A welding positioner's earthed control box, about 3 kg, hangs beside a frame that may carry welding voltage, and no current may pass between them. Four of these parts hold it off the frame. On the frame side an M6 x 16 screw comes through a washer of 1.6 mm and a 4 mm plate; on the box side another comes through the same washer and 1.5 mm of sheet. The frame's folded edges stand out 18 mm toward the box and must not touch it. That makes 1,600 a year, for indoor use in a welding shop.

The part must insulate and hold threads, and its load is small. Acetal does both, is tough and turns cleanly from bar.

A length of 30 mm keeps the box 12 mm clear of the frame's folded edges. The spacer is 16 mm across, which leaves 5 mm of wall round the M6 thread and a broad face against plate and sheet.

One thread runs right through, so either end can face the box. The frame's screw enters 10.4 mm and the box's 12.9 mm. Their tips stay 6.7 mm apart, and no metal bridges the gap. Both ends have a 0.5 mm chamfer.

CAD program (build123d, mm):

```python
"""Box spacer."""

import math
from build123d import *

EDGE = 0.5  # lead-in chamfer of turned pieces
SPACER_D, SPACER_L = 16, 30  # they insulate the earthed box from the frame


def half_section(points):
    """The section of a turned piece from (diameter, z) corners; a third number is a chamfer."""
    with BuildSketch(Plane.XZ, mode=Mode.PRIVATE) as section:
        with BuildLine():
            Polyline(*[(d / 2, z) for d, z in chamfered(points)], close=True)
        make_face()
    return section.sketch


def chamfered(points):
    """The same corners with their chamfers worked out."""
    out = []
    for k, (d, z, *size) in enumerate(points):
        for near in (points[k - 1], points[(k + 1) % len(points)]) if size else ():
            part = size[0] / math.hypot((near[0] - d) / 2, near[1] - z)
            out.append((d + (near[0] - d) * part, z + (near[1] - z) * part))
        out += [] if size else [(d, z)]
    return out


with BuildPart() as spacer:
    revolve(half_section([(6, 0), (SPACER_D, 0, EDGE), (SPACER_D, SPACER_L, EDGE), (6, SPACER_L)]), Axis.Z)

result = spacer.part
```
